Each end of a pneumatic slide's stroke needs a soft buffer on the tip of its M6 x 0.5 adjusting screw, so 2,000 slides a year use 4,000. It must absorb 0.08 J while the air still pushes with 63 N, before hard faces 1.5 mm apart can meet, again and again at 5 to 50 °C. The screw's end face is 5.4 mm across, with a hole 3.2 mm in diameter and 3 mm deep that widens to 3.8 mm over its last 1 mm; the screw is fitted with the buffer leading through a nut of 5.5 mm core diameter, and in service there is a space 7 mm wide round the buffer.

The buffer has to be soft enough to spread the blow and stiff enough to stop within 1.5 mm. I choose moulded polyurethane of 95 Shore A, with a free head 5.2 mm across and 5 mm long. The diameter is close to the most that passes the nut's 5.5 mm core.

I estimate that it gives 1.2 mm, still to be tested. It then takes 0.08 J + 63 N x 1.2 mm = 0.16 J, a mean force of 130 N, with a peak of perhaps 300 N. Rubber keeps its volume, so at 24% squeeze the head swells to about 5.2 / √0.76 = 6 mm, inside the 7 mm space. If it were enclosed it could not swell, and would act almost as a solid.

A 3.2 mm stem ends in a 3.8 mm foot that snaps into the screw's groove without glue. The parting plane runs through the pad's axis, which frees the foot.

The model, in FreeCAD:

```python
"""Cushion pad. Polyurethane of 95 Shore A; it stands free on the screw's end, and gives 1.2 under 0.08 J at 8 bar. Its foot snaps into a groove."""

import FreeCAD as App
import Part
from FreeCAD import Vector

LEAD_IN = 0.3
PAD_D = 5.2
PAD_L = 5
PAD_STEM, PAD_SUNK, PAD_FOOT_D, PAD_FOOT = 3.2, 3, 3.8, 1


def turned(*outline):
    """A round piece from its half section, as (diameter, z)."""
    points = [Vector(d / 2, 0, z) for d, z in outline]
    face = Part.Face(Part.makePolygon(points + points[:1]))
    return face.revolve(Vector(0, 0, 0), Vector(0, 0, 1), 360)


def heel(d, z):
    return [(d - 2 * LEAD_IN, z), (d, z + LEAD_IN)]


def nose(d, z):
    return [(d, z - LEAD_IN), (d - 2 * LEAD_IN, z)]


result = turned((0, -PAD_L), *heel(PAD_D, -PAD_L), (PAD_D, 0), (PAD_STEM, 0), (PAD_STEM, PAD_SUNK - PAD_FOOT), (PAD_FOOT_D, PAD_SUNK - PAD_FOOT), *nose(PAD_FOOT_D, PAD_SUNK), (0, PAD_SUNK))
Part.show(result)
```
